Each side of a robot's elbow has a pivot pin in a 100 mm bore of the cast arm, and this cap holds the pin, presses it inward to set a tapered roller bearing, and lets grease in. The arm offers a flat face of about 101 mm radius round the bore, with eight M10 threads at 78 mm radius, the first at 0°. From that face the pin's spigot stands 8 mm outward; it is 70.09 mm across with a grease hole in its centre. The bearing pushes the pin outward with about 15 kN, and the joint swings all day in a dry hall. Make it for 200 pieces a year.

The thrust is small for eight screws, under 2 kN each, so stiffness and the grip on the pin shape this cap. It is a C45 disc, 204 mm across and 16 mm thick, turned from a sawn blank and drilled.

The pin's spigot goes into a ground 70 mm bore, 0.09 mm tight, with a lead-in so that it starts straight. The bore is 9 mm deep against the spigot's 8, so the pin seats on the disc's face by its shoulder, and a 1 mm gap remains for grease. An M10x1 port through the last 7 mm leads into that gap and is closed by a plug.

The screw heads are sunk 10 mm in 17.5 mm counterbores, flush with the outside, which leaves 6 mm under each head. The rim has a 2 mm chamfer.

CAD program (FreeCAD, mm):

```python
"""Elbow cap."""

import math
import FreeCAD as App
import Part
from FreeCAD import Vector

LEAD_IN = 0.8
CLEARANCE = {3: 3.4, 4: 4.5, 6: 6.6, 8: 9, 10: 11, 12: 13.5, 16: 17.5, 20: 22}


def polar(r, angle):
    return r * math.cos(math.radians(angle)), r * math.sin(math.radians(angle))


def circle(z, r, count, start=0.0):
    return [Vector(*polar(r, start + 360 * k / count), z) for k in range(count)]


def turned(profile):
    """Revolves corners (radius, z) about z."""
    points = [Vector(r, 0, z) for r, z in profile]
    face = Part.Face(Part.makePolygon(points + points[:1]))
    return face.revolve(Vector(0, 0, 0), Vector(0, 0, 1), 360)


ELBOW_CAP_BOLTS = (78, 8)
ELBOW_CAP_R, ELBOW_CAP_THICK, SPIGOT_R, SPIGOT_LENGTH = 102, 16, 35, 8
PORT_R, PORT_LEAD_IN = 5, 0.5  # M10x1 for DIN 906 plugs

ELBOW_CAP = [
    (PORT_R, SPIGOT_LENGTH + 1),
    (SPIGOT_R, SPIGOT_LENGTH + 1),
    (SPIGOT_R, LEAD_IN),
    (SPIGOT_R + LEAD_IN, 0),
    (ELBOW_CAP_R - 0.5, 0),
    (ELBOW_CAP_R, 0.5),
    (ELBOW_CAP_R, ELBOW_CAP_THICK - 2),
    (ELBOW_CAP_R - 2, ELBOW_CAP_THICK),
    (PORT_R + PORT_LEAD_IN, ELBOW_CAP_THICK),
    (PORT_R, ELBOW_CAP_THICK - PORT_LEAD_IN),
]
piece = turned(ELBOW_CAP)

ELBOW_CAP_HOLES = [Part.makeCylinder(CLEARANCE[10] / 2, ELBOW_CAP_THICK + 2, p) for p in circle(-1, *ELBOW_CAP_BOLTS)]
ELBOW_CAP_SPOTS = [Part.makeCylinder(17.5 / 2, ELBOW_CAP_THICK - 6 + 1, p) for p in circle(6, *ELBOW_CAP_BOLTS)]

piece = piece.cut(ELBOW_CAP_SPOTS).cut(ELBOW_CAP_HOLES)

result = piece.removeSplitter()
Part.show(result)
```
